Inside a robot's forearm the cables twist about the roll axis by ±200°. Just behind the wrist fork they must be held still, exactly on that axis, so that they twist evenly and do not whip.

The fork's rear face is the datum. It has two M4 threads 35 mm to one side of the axis, 7 mm above and 7 mm below it. The bundle is 17 mm thick and runs along the axis; it should be tied 33 mm behind the face. The hollow forearm leaves 46 mm from the axis at the face. The wiring of the whole arm weighs 0.9 kg, so the load is light but never stops changing. Make 500 a year.

The bundle's place on the axis sets the shape: an angle that starts at the screws and brings a flat upright to the bundle's side. The upright's outer face is 27 mm from the screw line. Half a bundle, 8.5 mm, puts the centre at 35.5 mm, within 0.5 mm of the axis.

Mild steel sheet of 2 mm, cut by laser, bent once and zinc plated, is stiff enough for light wiring. The foot spreads to 26 mm at the screws and reaches 6 mm beyond them, so it ends 41 mm from the axis and clears the forearm's wall.

The upright is 12 mm wide and 46 mm high. The tie goes round it at 33 mm. Above that the sheet widens into a head 26 mm across and 8 mm high, which keeps the tie from slipping off the end as the cables twist.

The model, in CadQuery:

```python
"""Forearm bracket."""

import cadquery as cq

CLEAR = {2.5: 2.9, 3: 3.4, 4: 4.5, 5: 5.5, 6: 6.6, 8: 9, 10: 11, 12: 14}
SHEET = 2
BRACKET_SCREWS = [(0, -7), (0, 7)]
BRACKET_FOOT, BRACKET_BAR = 26, 12  # widths
FOREARM_BRACKET = (25, 46)

BRACKET_TOE, BRACKET_HEAD = 6, 8  # the wide part of a bracket's foot reaches this far from its screws; height of its crossbar


def bracket(reach, height):
    """An angle to which the harness is tied; the screws are at x = 0."""
    bar = (
        cq.Workplane("XZ")
        .moveTo(0, 0)
        .lineTo(reach - SHEET, 0)
        .tangentArcPoint((reach + SHEET, 2 * SHEET), relative=False)
        .lineTo(reach + SHEET, height)
        .lineTo(reach, height)
        .lineTo(reach, 2 * SHEET)
        .tangentArcPoint((reach - SHEET, SHEET), relative=False)
        .lineTo(0, SHEET)
        .close()
        .extrude(BRACKET_BAR / 2, both=True)
    )
    foot = (
        cq.Workplane("XY")
        .box(2 * BRACKET_TOE, BRACKET_FOOT, SHEET, centered=(True, True, False))
        .edges("|Z")
        .fillet(2)
    )
    head = (
        cq.Workplane("XY", origin=(reach, 0, height - BRACKET_HEAD))
        .box(SHEET, BRACKET_FOOT, BRACKET_HEAD, centered=(False, True, False))
        .edges("|X")
        .fillet(2)
    )
    return (
        bar.union(foot)
        .union(head)
        .faces("<Z")
        .workplane(origin=(0, 0, 0))
        .pushPoints(BRACKET_SCREWS)
        .hole(CLEAR[4])
    )


result = bracket(*FOREARM_BRACKET)
```
